A gripper finger swings through 90 degrees, 60 times a minute, on a fixed shaft.

What the shaft meets, measured from its middle:

- A sintered, oil-filled bush in the finger, 6 mm bore and 10 mm long, centred. The finger should turn freely with little play.
- Two aluminium cheeks with 6 mm holes. Their inner faces are 12.1 mm apart and their outer faces 30 mm.
- M4 set screws, square to the shaft and 10.5 mm from the middle, at one end or at both. They must stop it turning and sliding.
- A mounting surface may lie flat on either outer face.

With the fingers parallel, the load is 550 N across the shaft at the finger. It is greased once, at assembly. 12,000 are needed a year.

Since the bush is soft and porous, the shaft has to be the hard, smooth partner. It is 420 stainless, turned from drawn bar, hardened and ground centreless to 5.97 mm. That leaves 0.03 mm of play in the bush.

Taken as a point load in mid span, 550 x 12.1 / 4 = 1,660 N mm. On a section modulus of 20.9 mm³ this is 80 MPa, low for hardened steel.

A groove at each end, 4.4 mm in diameter and 4.4 mm wide, seats the set screw. The screw then locks the shaft endways by shape, and any burr it raises stays below the ground surface, so the shaft can still be drawn out. The grooves begin 8.3 mm from the middle, outside the finger's span. With both ends alike, the shaft goes in either way round.

At 29.6 mm long it stays 0.2 mm below each outer face. The ends have 0.3 mm chamfers.

CAD program (build123d, mm):

```python
"""Pivot shaft, along Z. One end is at Z = 0, so the middle, from which the brief measures, is at Z = 14.8."""

from build123d import *

SHAFT_D, SHAFT_LENGTH, SHAFT_PLAY, SHAFT_CHAMFER = 6, 29.6, 0.03, 0.3
SHAFT_GROOVE_D, SHAFT_GROOVE_WIDTH = 4.4, 4.4  # a set screw's seat at each end
SET_Z = 10.5
SIDES = (1, -1)
UP = (Align.CENTER, Align.CENTER, Align.MIN)


def groove(diameter, start, width):
    """Cuts an outside groove in a piece that is turned about Z."""
    with BuildSketch(Plane.XZ) as section:
        with Locations((diameter / 2, start)):
            Rectangle(diameter, width, align=Align.MIN)
    revolve(section.sketch, Axis.Z, mode=Mode.SUBTRACT)


with BuildPart() as shaft:
    Cylinder((SHAFT_D - SHAFT_PLAY) / 2, SHAFT_LENGTH, align=UP)
    chamfer(shaft.edges().filter_by(GeomType.CIRCLE), SHAFT_CHAMFER)
    for side in SIDES:
        groove(SHAFT_GROOVE_D, (SHAFT_LENGTH - SHAFT_GROOVE_WIDTH) / 2 + side * SET_Z, SHAFT_GROOVE_WIDTH)

result = shaft.part
```
